The bolt of a small lock on the lever of a drive tray. A quarter turn must take it from clear of the tray's floor to right through it. In mm from the lock's axis, seen from the front:
- It sits on a tail 3.6 across with flats 2.4 apart, which is riveted over it. Unlocked, the flats lie level, above and below the axis.
- Unlocked, it must stay within 3.8 above and below the axis, and meets a stop 2.3 above it, on the left.
- Locked, it passes a slot in the floor, 0.3 to 4.9 left of the axis and 3.85 to 4.55 below it, then enters an opening in the lever's flange, 0.5 to 4.2 left and 4.85 to 5.65 below. It must not show underneath.
- The opening is 1.7 from front to back.
- A pull on the locked lever loads it with 30 N against the floor, square to its flat face.
- 50,000 a year.

It is a flat finger on a round hub, so it is pierced and blanked from S355, tumbled, then zinc plated. At 1.2 thick it has 0.25 either side in the lever's opening.

The finger lies beside the axis, with its edges 0.5 and 2.3 from it. One edge meets the stop when unlocked; after the quarter turn the other meets the end of the lever's opening. It reaches 5.6, which takes it through the floor and into the flange. Its rounded tip then ends 5.54 below the axis, with 0.11 to spare underneath. The hub is 6.1 across and stays within the height allowed.

The floor pushes on the finger about 4.2 from the axis, 2.4 beyond the edge of the tail. That gives 30 x 2.4 = 72 N mm on a section 1.8 x 1.2, or about 165 MPa, just under half the steel's yield. The flange behind the tip takes none of this: the finger bends by less than 0.01, and the gap there is 0.25. It backs the tip only if an overload bends the finger that far.

CAD program (CadQuery, mm):

```python
"""Cam."""

import cadquery as cq

CAM_T = 1.2
CAM_HUB, CAM_REACH, CAM_EDGES = 6.1, 5.6, (0.5, 2.3)  # its finger lies beside the axis
TAIL_D = 3.6
TAIL_FLATS = 2.4


def double_d(d, flats, height):
    section = cq.Workplane("XY").circle(d / 2).extrude(height)
    return section.intersect(cq.Workplane("XY").rect(2 * d, flats).extrude(height))


finger = (
    cq.Workplane("XY", origin=(-CAM_REACH, CAM_EDGES[0], 0))
    .box(CAM_REACH, CAM_EDGES[1] - CAM_EDGES[0], CAM_T, centered=False)
    .intersect(cq.Workplane("XY").circle(CAM_REACH).extrude(CAM_T))
)

cam = (
    cq.Workplane("XY")
    .circle(CAM_HUB / 2)
    .extrude(CAM_T)
    .union(finger)
    .edges("|Z")
    .edges(cq.selectors.BoxSelector((-CAM_REACH, 0, -1), (-1, CAM_HUB / 2, CAM_T + 1)))
    .fillet(0.3)
    .cut(double_d(TAIL_D + 0.08, TAIL_FLATS + 0.08, CAM_T))
)

result = cam
```
